Inside a humanoid's head, one carrier holds the camera, microphones, speakers and both helmet halves. Coordinates are from the nodding axis: x left, y back, z up, in mm.

- It rests on a single upright on the left, whose top is at z = 42, x = 39 to 47, y = ±20. M4 threads there at x = 43, y = ±13.
- Camera: hangs below z = 42, M3 screws at x = ±42.5, y = -101.
- Microphones: on top, M3 at x = ±36.5, y = -68. Speakers: on top, M3 at x = ±39.5, y = 38.
- Helmet halves: M3 from both sides at x = ±50, z = 45, y = -2 and 26.
- The nodding drive below reaches z = 32.
- Camera leads must get from below to the microphones and speakers.
- Load: 2 kg in all, centred on x = 0, shaken at 3 g.

Yearly need: 50.

Everything bolts to one level, so a flat plate does it: 100 x 168 mm, milled from 7075 aluminium. Its long edges lie exactly where the helmet screws arrive, and no brackets are needed.

The single upright makes it a cantilever. 2 kg at 3 g, 43 mm away, gives 59 N × 0.043 m = 2.5 N m. The window described below faces most of the upright, so the load comes round it, at worst all through the strip in front of the upright, 20 mm wide and 6 mm thick. The 2.5 N m twist this strip: 2,500 / (0.27 × 20 × 6²) = about 13 MPa. With all 2 kg at the camera, 81 mm ahead of the upright, it also bends: 59 × 81 / (20 × 6² / 6) = about 40 MPa. Together that is √(40² + 3 × 13²) = about 46 MPa, a tenth of what 7075 bears before it yields. Strength would allow less. The thickness comes from the M3 threads in the edges, which keep 1.5 mm of metal above and below.

A window of 60 x 64 mm in the middle passes the camera's leads and saves about 60 g at the top of the robot. It stops at x = 30, so the strip by the upright stays whole. The underside is 10 mm above the drive.

The part in OpenSCAD (millimetres):

```openscad
// Head deck.

$fn = 96;

PITCH = 0.5;  // ISO 261 coarse, M3
CLEARANCE = 4.5;  // ISO 273 medium, M4
TAPPED = 3;
SCREW_LENGTH = 8;

NECK_HUB_X = 39;
POST_FLOOR = 3;
EAR = 9;  // mounting ears of the bought modules

CAMERA_Y = -101;
// width and y of each module
MODULES = [
    [76, CAMERA_Y],  // Depth camera
    [64, -68],  // Microphone array
    [70, 38],  // Speaker pair
];
HEAD_CHEEK = 8;
HEAD_DECK_Z = [42, 48];
HEAD_DECK = [50, -110, 58];
HELMET_SCREWS_Y = [-2, 26];

half = HEAD_DECK[0];
front = HEAD_DECK[1];
back = HEAD_DECK[2];
thickness = HEAD_DECK_Z[1] - HEAD_DECK_Z[0];
eps = 0.1;

module window(u0, u1, v0, v1, radius) {
    offset(r = radius)
        offset(delta = -radius)
            translate([u0, v0])
                square([u1 - u0, v1 - v0]);
}

module deck_outline() {
    difference() {
        window(-half, half, front, back, 10);
        window(-30, 30, -52, 12, 12);

        for (y = [-13, 13])
            translate([NECK_HUB_X + HEAD_CHEEK / 2, y])
                circle(d = CLEARANCE);

        for (entry = MODULES, side = [-1, 1])
            translate([side * (entry[0] + EAR) / 2, entry[1]])
                circle(d = TAPPED);
    }
}

// Threads for the helmet screws, drilled four pitches past their tips.
module helmet_holes() {
    depth = SCREW_LENGTH - POST_FLOOR + 4 * PITCH;
    for (side = [0, 1], y = HELMET_SCREWS_Y)
        mirror([side, 0, 0])
            translate([half - depth, y, (HEAD_DECK_Z[0] + HEAD_DECK_Z[1]) / 2])
                rotate([0, 90, 0])
                    cylinder(d = TAPPED, h = depth + eps);
}

difference() {
    translate([0, 0, HEAD_DECK_Z[0]])
        linear_extrude(thickness)
            deck_outline();
    helmet_holes();
}
```
